A breaker's switching mechanism hangs between two upright plates; this is the left one. It also ends the handle's travel.

Datum: the crossbar's axis, as (up the breaker, to the front).

- The 11 mm crossbar passes through. It has wider holders on both sides of the plate, so the plate cannot be threaded on from an end.
- Riveted 3 mm tenons: (24.5, 38), (21.8, 17.6), (-23.5, 2), and the handle yoke's pivot (6.5, 15). A 3 mm cradle journal turns at (28, 27).
- The yoke's 3 mm pins must stop at (-10.6, 40.3) going down and (18.1, 50.7) going up, and move freely between.
- 80 N may act on the handle, 63 from the yoke's pivot; the plates share it.
- The case floor is at -11. M3 screws come through it at -15 and 13 up, 6.3 inboard of the plate's inner face.
- The yoke's leg swings 1.7 outboard of that face; the case wall is 3.6 outboard at the floor.
- 60,000 a year.

Five holes and two stops must keep their places to each other, so one die pierces and blanks them all in a single sheet. It is DC01 steel, zinc plated.

- **Sheet 1.5:** it leaves 0.2 to the yoke's swinging leg.
- **Two horns on the front edge:** their upright sides stop the yoke's pins, and the dip between them lets the pins travel. At the lower stop, 80 x 63 / 25 = 200 N is shared by two plates. The horn is 7.4 wide at its root, so it bends to about 100 x 3.3 / (1.5 x 7.4² / 6) = 24 MPa.
- **Slot 12.2 wide, open at the back:** the plate drops over the crossbar between its holders and clears the bar by 0.6.
- **Two feet, 11 long, bent inward:** outboard there is only about 2 to the case wall. Each has a tapped collar, which gives 2.7 of M3 thread without a nut.
- **Holes:** 3.1 for the riveted tenons, 3.15 for the turning journal.

The part in build123d (millimetres):

```python
"""Left plate.

Y runs up the breaker and Z to the front; the crossbar's axis is at Y 73, Z 18.
X is 0 in the middle of the sheet and grows inboard.
"""

from itertools import pairwise
from math import acos, degrees
from build123d import *

CUT = Mode.SUBTRACT
FLOOR = 7
ARM_HUB = 4.5
WIPE = 6
COLLAR_H = 1.2
SHEET = 1.5
BEND_R = 1
PLAY = 0.15
PIN_D = 3
SPACER_D = 4
FRAME_W = 23.6
FRAME_GAP = 0.6
FOOT_Y, FOOT_L, FOOT_SCREW_X, FOOT_TOE = (58, 86), 11, 5.5, 4.5
YOKE_PIVOT, CROSSBAR_AXIS, CRADLE_PIVOT = Vector(79.5, 33), Vector(73, 18), Vector(101, 45)
LATCH_PIVOT = Vector(49.5, 20)
KICKER = Vector(97.5, 56)
ARM_PIN = Vector(14.5, 2)  # on the crossbar
LINK_PIN = Vector(-19, 10)
SPRING_PIN = Vector(0, 37.5)
RESET_PIN = Vector(-11, 28.5)
UPPER_LINK = 20
LOWER_LINK = 15.5
HANDLE_ON = -18
HANDLE_RESET = 13
OPEN = 24
CRADLE_TRIPPED = -13
CROSSBAR_D = 11
LATCH_EAR = 4.5
BACK_SCREW = (3, 6, 5.6, 2.4)


def turned(point, angle):
    return point.rotate(Axis.Z, angle)


def toggle(cradle, crossbar, side):
    """Top pin, knee and bottom pin of the toggle; side is 1 when it is straight, -1 when folded."""
    top, bottom = CRADLE_PIVOT + turned(LINK_PIN, cradle), CROSSBAR_AXIS + turned(ARM_PIN, crossbar)
    span = (bottom - top).length
    fold = degrees(acos((UPPER_LINK**2 + span**2 - LOWER_LINK**2) / (2 * UPPER_LINK * span)))
    return top, top + turned(bottom - top, side * fold) * (UPPER_LINK / span), bottom


TOP, KNEE, BOTTOM = toggle(CRADLE_TRIPPED, OPEN, -1)
ARM_ANGLE = OPEN - WIPE
ARM_STOP = BOTTOM + turned(Vector(12, ARM_HUB + SPACER_D / 2), ARM_ANGLE)
FRAME_PINS = (KICKER, ARM_STOP, LATCH_PIVOT)


def outline(points, corner, holes=()):
    """A side view with rounded corners, and holes as (centre, diameter)."""
    with BuildSketch(Plane.YZ) as side:
        Polygon(*points, align=None)
        fillet(side.vertices(), corner)
        for centre, d in holes:
            with Locations(centre):
                Circle(d / 2, mode=CUT)
    return side.sketch


def bent(plane, points, thickness, radius=BEND_R):
    """The section of a strip with square bends, from the corners of its middle line."""
    points = [Vector(point) for point in points]
    ways = [(b - a).normalized() * (thickness / 2) for a, b in pairwise(points)]
    mitres = [turned(way, 90) for way in (ways[0], *[a + b for a, b in pairwise(ways)], ways[-1])]
    with BuildSketch(plane) as section:
        Polygon(*[point + mitre * side for side in (-1, 1) for point, mitre in list(zip(points, mitres))[::-side]], align=None)
        for corner, (a, b) in zip(points[1:], pairwise(ways)):
            fillet(section.vertices().sort_by_distance(corner + b - a)[0], radius)
            fillet(section.vertices().sort_by_distance(corner + a - b)[0], radius + thickness)
    return section.sketch


def tapped_collar(plane, d, thickness, height=COLLAR_H):
    """A drawn and tapped collar that stands on the plane."""
    with Locations(plane):
        Cylinder((d + thickness) / 2, height, align=(Align.CENTER, Align.CENTER, Align.MIN))
        Cylinder(d / 2, 2 * (thickness + height), mode=CUT)


side = -1

low, gap = FLOOR + SHEET + BEND_R + 1, CROSSBAR_D / 2 + FRAME_GAP
reset_stop = (YOKE_PIVOT + turned(RESET_PIN, HANDLE_RESET)).X - PIN_D / 2
on_stop = (YOKE_PIVOT + turned(SPRING_PIN, HANDLE_ON)).X + PIN_D / 2
end = LATCH_PIVOT.X - LATCH_EAR
points = [(end, low), (93.5, low), (99, 27), (106.5, 37), (106.5, 52), (100, 70.3), (on_stop, 70.3), (on_stop, 64), (86, 55),
          (reset_stop, 55), (reset_stop, 61), (55, 61), (49, 38), (end, 34)]
holes = [(pin, PIN_D + 0.1) for pin in (*FRAME_PINS, YOKE_PIVOT)] + [(CRADLE_PIVOT, PIN_D + PLAY)]
screw = side * (FOOT_SCREW_X - (FRAME_W + SHEET) / 2)
with BuildPart() as plate:
    extrude(outline(points, 1, holes), SHEET / 2, both=True)
    with BuildSketch(Plane.YZ):
        SlotCenterPoint((CROSSBAR_AXIS.X, low), CROSSBAR_AXIS, 2 * gap)
    extrude(amount=SHEET, both=True, mode=CUT)
    for y in FOOT_Y:
        foot = [(0, low), (0, FLOOR + SHEET / 2), (screw - side * FOOT_TOE, FLOOR + SHEET / 2)]
        extrude(bent(Plane.XZ.offset(-y), foot, SHEET), FOOT_L / 2, both=True)
        tapped_collar(Plane((screw, y, FLOOR + SHEET)), BACK_SCREW[0], SHEET)

result = plate.part
```
